Ten robotic forearms a year need an end piece that carries the whole arm on a 12 mm square steel shaft. Take z from the shell's elbow end toward the hand, with the palm toward -y. The shell's rounded opening is 85 mm wide and 87 deep at its end, and widens to about 88 x 89 at z = 9.4. The back of the shell, from y = 3, is fixed; the palm side is a cover that comes off. A motor bed inside starts at z = 13. The shaft runs along x at y = 0, z = -7.5, between cheeks 42 apart, and must sit without play under 4 N m; a knock brings 19 N m. A potentiometer's pinion (module 1.25, 28 degree pressure angle) runs at x = -20 to -15 on a 42-tooth wheel centred on the shaft. The piece also holds a rocker switch (cut-out 19.2 x 13, panel up to 2.5 thick), an XT60 inlet with M3 holes 25 apart and two sockets with 10 mm threads, all clear of the cheeks. It takes a cover's screw at (-31, -37, 5) and lets motor heat out.

One solid PLA print combines lug, panel and plug box, which saves joints in the load path. A cup 9.4 mm deep is glued into the fixed part of the shell, and the cover is screwed to it. The lug is 40 mm wide and leaves 1 mm to each cheek. Knocked, its 40 x 34 mm root bears 19.3 N m / 7,700 mm³ = 2.5 MPa. A beam and a rib to each side lead this to the rim. The beam isn't solid all the way: the switch's opening pierces it, and beside the plug box's hollow two walls of 3 x 22.4 mm are left. Even if these two took the whole knock, they would bear 19.3 N m / 502 mm³ = 38 MPa, and PLA stands about 50.

The bore is 12.2 mm square. Two M6 set screws, in nuts that slide in from the sides, press the shaft against the far flat with 500 N each at 0.6 N m. Together they hold 1,000 N x 6 mm = 6 N m before any play shows. Each nut pushes against 7.5 mm of wall.

The wheel is only a sector, 5 mm wide, on the lug's palm side. The switch sits beyond the lug on that side, and inlet and sockets lie on a hollow box behind the lug, no wider than the lug. The panel is 2.4 mm thick, within the switch's range. Ten slots at the sides let the heat out.

The model, in FreeCAD:

```python
"""Elbow cap. A shallow cup in the shell's end. A beam across it carries the lug, the switch and the box for the plugs; the vents lie on both sides."""

import math
import FreeCAD as App
import Part
from FreeCAD import Vector

SEAM_Z = 115  # glued seam between the shell sections
SLEEVE_Z = 205  # forearm to wrist sleeve
CAP_Z = 260  # sleeve to wrist cap
GAP = 0.3  # between printed faces that slide
PUSH = 0.2  # between printed faces that are pushed together or glued
LEAD_IN = 0.5
M3_CLEAR = 3.4
M6_CLEAR = 6.6
M6_AF = 10
M6_NUT_H = 5.2
PILOT = 2.3  # for 2.9 and 3 mm screws that cut their own thread
FAR = 200  # length of cutters that pass right through
SLEEVE_ROWS = [(SLEEVE_Z - CAP_Z, -33, 31, 28.5, 2.1, 0), (-37, -32, 29.5, 27, 2.1, 0.5), (-18, -32, 29, 27, 2.1, 3), (0, -32, 29, 27, 2.1, 6)]
FOREARM_ROWS = [(0, -45, 45, 46, 2.3, 0), (29, -49, 49, 49, 2.2, 0), (58, -51, 51, 50, 2.15, 0), (86, -50.5, 50, 49, 2.1, 0),  # below the seam
                (SEAM_Z, -47, 46.5, 45, 2.1, 0), (145, -42, 41, 39, 2.1, 0), (175, -37, 35.5, 33, 2.1, 0),
                *[(CAP_Z + row[0], *row[1:]) for row in SLEEVE_ROWS[:2]]]
WALL, RIM = 2.5, 5  # of sleeve and shell; at their rims and glued faces
MODULE = 1.25
PRESSURE_ANGLE = 28
BACKLASH = 0.2
DEDENDUM = 1.15
ROOT_ROUND = 0.3
END_SCREW_Z, END_SCREW_ANGLE = 5, -40
PANEL_Z, PANEL_T = 7, 2.4  # recessed face of the elbow cap
ELBOW_W, ELBOW_Y, ELBOW_H, ELBOW_RIB = 40, (-21, 13), 19, 6  # the lug by which the arm is mounted, and the rib from it to each side
ELBOW_SHAFT, ELBOW_Z = 12, -7.5  # it takes the shaft of an upper arm or a stand: square bar 12 to EN 10278
SET_SCREW_X, SET_SCREW_L, SET_NUT_Y = 11, 16, -13.5
SECTOR_TEETH, SECTOR_W = 42, 5  # of the whole wheel: a toothed sector on the lug turns the potentiometer of an upper arm
SWITCH_AT = (-3.5, -33)  # its two tabs, at x = -3.5 and 3.5, stand between two pulleys of the motors inside the shell
INLET_AT, SENSOR_AT, LINK_AT = (0, 34.5), (-8.5, 21.5), (8.5, 21.5)
BOX_Y, BOX_Z, BOX_WALL, BOX_R = 42, -13, 3, 7.5
VENT_W, VENT_X = 4, (23, 29, 35)  # slots that let the servos' heat out
VENT_ROWS = [(-5, 20, VENT_X), (20, 10, VENT_X[:2])]  # y, length, places on each side
SWITCH_CUT_L = 19.2  # cut-out length
SWITCH_CUT_W = 13  # cut-out width
SWITCH_DEPTH = 12.5  # body depth behind the panel's front, without the tabs
INLET_W = 16
INLET_H = 8.4
INLET_HOLES = 25
SOCKET_THREAD = 10


def block(x, y, z, frame=App.Placement()):
    """A box between two values on each axis."""
    box = Part.makeBox(x[1] - x[0], y[1] - y[0], z[1] - z[0], Vector(x[0], y[0], z[0]))
    return box.transformed(frame.toMatrix())


def polygon(points):
    return Part.Face(Part.makePolygon([*points, points[0]]))


def bore(frame, d, depth, lead=0):
    """A hole down from the frame's origin, with a lead-in at its mouth."""
    r = d / 2
    top = [(0, 0), (r + lead, 0), (r, -lead)] if lead else [(0, 0), (r, 0)]
    profile = polygon([Vector(x, 0, z) for x, z in [*top, (r, -depth), (0, -depth)]])
    return profile.revolve(Vector(0, 0, 0), Vector(0, 0, 1), 360).transformed(frame.toMatrix())


def slot(x, y, z, length, width):
    """A face with round ends, long in y."""
    r = width / 2
    e = length / 2 - r
    a, b = Vector(x + r, y - e, z), Vector(x + r, y + e, z)
    c, d = Vector(x - r, y + e, z), Vector(x - r, y - e, z)
    return Part.Face(Part.Wire([
        Part.LineSegment(a, b).toShape(),
        Part.Arc(b, Vector(x, y + e + r, z), c).toShape(),
        Part.LineSegment(c, d).toShape(),
        Part.Arc(d, Vector(x, y - e - r, z), a).toShape(),
    ]))


def oval_point(angle, z, x0, x1, depth, fullness, swelling=0, inset=0):
    """A point of a rounded section, at an angle from -y toward +x; a swelling draws the -x side out into a flat nose."""
    a, b = (x1 - x0) / 2 - inset, depth - inset
    u, v = math.sin(math.radians(angle)), -math.cos(math.radians(angle))
    r = (abs(u / a) ** fullness + abs(v / b) ** fullness) ** (-1 / fullness)
    x, y = r * u, r * v
    if swelling and x < 0:
        x = max(x - 1.5 * swelling * math.exp(-(y / 16) ** 4), -a - swelling)
    return Vector((x0 + x1) / 2 + x, y, z)


def oval(*row, inset=0, start=135):
    spots = [oval_point(start + 15 * k, *row, inset=inset) for k in range(24)]
    curve = Part.BSplineCurve()
    curve.interpolate(Points=spots, PeriodicFlag=True, Parameters=[float(k) for k in range(25)])
    return curve


def row_at(rows, z):
    """The section of a skin at any height."""
    k = min(max(sum(row[0] <= z for row in rows), 1), len(rows) - 1)
    share = (z - rows[k - 1][0]) / (rows[k][0] - rows[k - 1][0])
    return tuple(u + (v - u) * share for u, v in zip(rows[k - 1], rows[k]))


def on_skin(rows, z, angle):
    """A frame on a skin, with z pointing out and x round it."""
    turn = App.Rotation(Vector(0, 0, 1), angle) * App.Rotation(Vector(1, 0, 0), 90)
    return App.Placement(oval_point(angle, *row_at(rows, z)), turn)


def gear_outline(teeth):
    """Pointed involute teeth on broad, fully rounded roots, in the YZ plane, with one tooth centred on +y."""
    pressure, pitch = math.radians(PRESSURE_ANGLE), MODULE * teeth / 2
    base, tip, root = pitch * math.cos(pressure), pitch + MODULE, pitch - MODULE * DEDENDUM
    half = (MODULE * math.pi / 2 - BACKLASH / 2) / (2 * pitch) + math.tan(pressure) - pressure
    foot = root + MODULE * ROOT_ROUND
    radii = [foot + (tip - foot) * share for share in (0, 0.1, 0.3, 0.6, 1)]

    def flank(tooth, side, r):
        roll = math.acos(min(base / r, 1))
        angle = 2 * math.pi * tooth / teeth + side * (half - math.tan(roll) + roll)
        return Vector(0, r * math.cos(angle), r * math.sin(angle))

    def spline(points):
        curve = Part.BSplineCurve()
        curve.interpolate(points)
        return curve.toShape()

    edges = []
    for k in range(teeth):
        edges.append(spline([flank(k, -1, r) for r in radii]))
        edges.append(Part.LineSegment(flank(k, -1, tip), flank(k, 1, tip)).toShape())
        edges.append(spline([flank(k, 1, r) for r in reversed(radii)]))
        edges.append(Part.Arc(flank(k, 1, foot), flank(k + 0.5, 0, root), flank(k + 1, -1, foot)).toShape())
    return Part.Face(Part.Wire(edges))


END_SCREW = on_skin(FOREARM_ROWS, END_SCREW_Z, END_SCREW_ANGLE)
PANEL_TOP = PANEL_Z + PANEL_T
WIDE = (-FAR, FAR)


def forearm(inset=0):
    """The skin, with its seam at +y."""
    sections = [Part.Wire([oval(*row, inset=inset, start=180).toShape()]) for row in FOREARM_ROWS]
    return Part.makeLoft(sections, True, False, False, 8)


def panel(at, z):
    """A frame on an outer face of the elbow cap."""
    return App.Placement(Vector(at[0], at[1], z), App.Rotation(Vector(1, 0, 0), 180))


SWITCH, INLET, SENSOR, LINK = panel(SWITCH_AT, 0), panel(INLET_AT, BOX_Z), panel(SENSOR_AT, BOX_Z), panel(LINK_AT, BOX_Z)
SET_SCREWS = [App.Placement(Vector(x, (PUSH - ELBOW_SHAFT) / 2 - SET_SCREW_L, ELBOW_Z), App.Rotation(Vector(1, 0, 0), 90))
              for x in (-SET_SCREW_X, SET_SCREW_X)]  # their tips on the shaft


def inlet_outline(play=0):
    """XT60: two corners are cut off, so that the plug goes in one way only."""
    x, y, c = (INLET_W + play) / 2, (INLET_H + play) / 2, 2.4
    return polygon([Vector(x, -y, 0), Vector(x, y, 0), Vector(c - x, y, 0),
                    Vector(-x, y - c, 0), Vector(-x, c - y, 0), Vector(c - x, -y, 0)])


half, bar, (front, back) = ELBOW_W / 2, ELBOW_SHAFT + PUSH, ELBOW_Y

# recess
rim = oval(-1, *FOREARM_ROWS[0][1:], inset=RIM)
rim.setOrigin(4)  # the seam lies at x = 0, where the beam takes it away
recess = Part.Face(Part.Wire([rim.toShape()])).extrude(Vector(0, 0, PANEL_Z + 1))
recess = recess.cut(block((-half, half), WIDE, WIDE))  # beam and ribs lead the lug's moment to the rim
recess = recess.cut(block(WIDE, (back - ELBOW_RIB, back), WIDE))
recess = recess.cut(block((-4, 4), (-10, 10), (-11.5, 0), END_SCREW))  # boss for the cover's screw

# lug
sector = gear_outline(SECTOR_TEETH).translated(Vector(-half, 0, ELBOW_Z)).extrude(Vector(SECTOR_W, 0, 0))
sector = sector.common(block(WIDE, (-FAR, 0), (-ELBOW_H, 0)))
lug = block((-half, half), (front, back), (-ELBOW_H, PANEL_Z))
lug = lug.makeFillet(5, [e for e in lug.Edges
                         if abs(e.CenterOfMass.z + ELBOW_H) < 0.01 and abs(e.CenterOfMass.x) < 0.01])
lug = lug.fuse(sector).removeSplitter()
lug = lug.cut(block((-half, half), (-bar / 2, bar / 2), (ELBOW_Z - bar / 2, ELBOW_Z + bar / 2)))
mouths = [e for e in lug.Edges
          if abs(abs(e.CenterOfMass.x) - half) < 0.01
          and abs(e.CenterOfMass.y) < bar / 2 + 0.01
          and abs(e.CenterOfMass.z - ELBOW_Z) < bar / 2 + 0.01]
lug = lug.makeChamfer(LEAD_IN, mouths)
box = block((-half, half), (back, BOX_Y), (BOX_Z, PANEL_Z))
box = box.makeFillet(BOX_R, [e for e in box.Edges
                             if abs(e.CenterOfMass.y - BOX_Y) < 0.01 and abs(abs(e.CenterOfMass.x) - half) < 0.01])
lug = lug.fuse(box).removeSplitter()

# cap
cap = forearm(WALL + 0.1).common(block(WIDE, WIDE, (-1, PANEL_TOP)))
vents = [slot(hand * x, y, PANEL_Z, length, VENT_W).extrude(Vector(0, 0, PANEL_T))
         for y, length, places in VENT_ROWS for hand in (-1, 1) for x in places]
cap = cap.cut(vents)
cap = cap.cut(recess)
cap = cap.fuse(lug).removeSplitter()

cutters = [bore(END_SCREW, PILOT, 12)]
flat = (M6_AF + PUSH) / 2
corner = flat / math.cos(math.radians(30))
for hand, screw in zip((-1, 1), SET_SCREWS):
    cutters.append(bore(screw, M6_CLEAR, SET_SCREW_L))
    # the nut slides in from the lug's side
    nut = [(half - SET_SCREW_X, -flat), (half - SET_SCREW_X, flat), (-corner / 2, flat), (-corner, 0), (-corner / 2, -flat)]
    seat = polygon([Vector(hand * (SET_SCREW_X + x), SET_NUT_Y, ELBOW_Z + z) for x, z in nut])
    cutters.append(seat.extrude(Vector(0, M6_NUT_H + PUSH, 0)))
for length, top in ((SWITCH_CUT_L, 0), (SWITCH_CUT_L + 3, -PANEL_T)):  # the switch's cut-out, and room for its snaps
    cutters.append(block((-length / 2, length / 2), (-SWITCH_CUT_W / 2, SWITCH_CUT_W / 2), (-SWITCH_DEPTH, top), SWITCH))
room = block((BOX_WALL - half, half - BOX_WALL), (back, BOX_Y - BOX_WALL), (BOX_Z + PANEL_T, PANEL_TOP))
room = room.makeFillet(BOX_R - BOX_WALL, [e for e in room.Edges if e.BoundBox.ZLength > 1])
cutters.append(room)
cutters.append(inlet_outline(GAP).extrude(Vector(0, 0, -PANEL_T)).transformed(INLET.toMatrix()))
for x in (-INLET_HOLES / 2, INLET_HOLES / 2):
    cutters.append(bore(INLET * App.Placement(Vector(x, 0, 0), App.Rotation()), M3_CLEAR, PANEL_T))
for socket in (SENSOR, LINK):
    cutters.append(bore(socket, SOCKET_THREAD + PUSH, PANEL_T, GAP))
for cutter in cutters:
    cap = cap.cut(cutter)

result = cap.removeSplitter()
Part.show(result)
```
